- Carries the bought index plunger that locks a rolling gripper head in one of two positions.
- The head's shaft turns in a round hub, 90 mm outside. The lug belongs on that hub, at its rear end and under it.
- Plunger: thread M16 x 1.5, 10 mm long, with an 8 mm pin. Its axis is parallel to the hub's and 64 mm below it.
- The pin enters a plate that turns 2 mm behind the hub's rear face.
- Load: 50 kg hanging up to 50 mm off the hub's axis gives 25 N m, so 390 N sideways on the pin.
- Never removed; the plunger can be.
- Yearly need: 60 pieces.

The force is small: 390 N with a lever of about 20 mm bends a 34 x 10 mm section by less than 5 MPa. The plunger's thread sets the sizes.

Plate 10 mm thick gives the whole 10 mm thread its hold. The lug is 34 mm wide, which leaves 9 mm beside the thread, and it ends 81 mm below the hub's axis with 9 mm below the thread. The lower corners are rounded to 12 mm.

The top is cut to the hub's own 45 mm radius. It seats itself on the hub and gives the weld a close, curved joint. The rear face lies flush with the hub's, so the turning plate clears both by the same 2 mm.

Laser-cut S355, tapped M16 x 1.5, then welded on and powder-coated.

The part in build123d (millimetres):

```python
"""Plunger lug."""

from build123d import *

HUB_D = 90
INDEX_R = 64


def outline(*points):
    """A face through corners (x, y), or (x, y, radius) where they are rounded."""
    if sum(a[0] * b[1] - a[1] * b[0] for a, b in zip(points, points[1:] + points[:1])) < 0:
        points = points[::-1]
    face = Face(Wire.make_polygon([p[:2] for p in points]))
    for x, y, radius in (p for p in points if len(p) == 3):
        face = face.fillet_2d(radius, [face.vertices().sort_by_distance((x, y, 0))[0]])
    return face


def holes(d, points=((0, 0),)):
    """Round holes in the open sketch."""
    with Locations(*points):
        Circle(d / 2, mode=Mode.SUBTRACT)


with BuildPart() as part:
    with BuildSketch():
        add(outline((-17, 0), (-17, -INDEX_R - 17, 12), (17, -INDEX_R - 17, 12), (17, 0)))
        holes(HUB_D)
        holes(16, [(0, -INDEX_R)])
    extrude(amount=10)

result = part.part
```
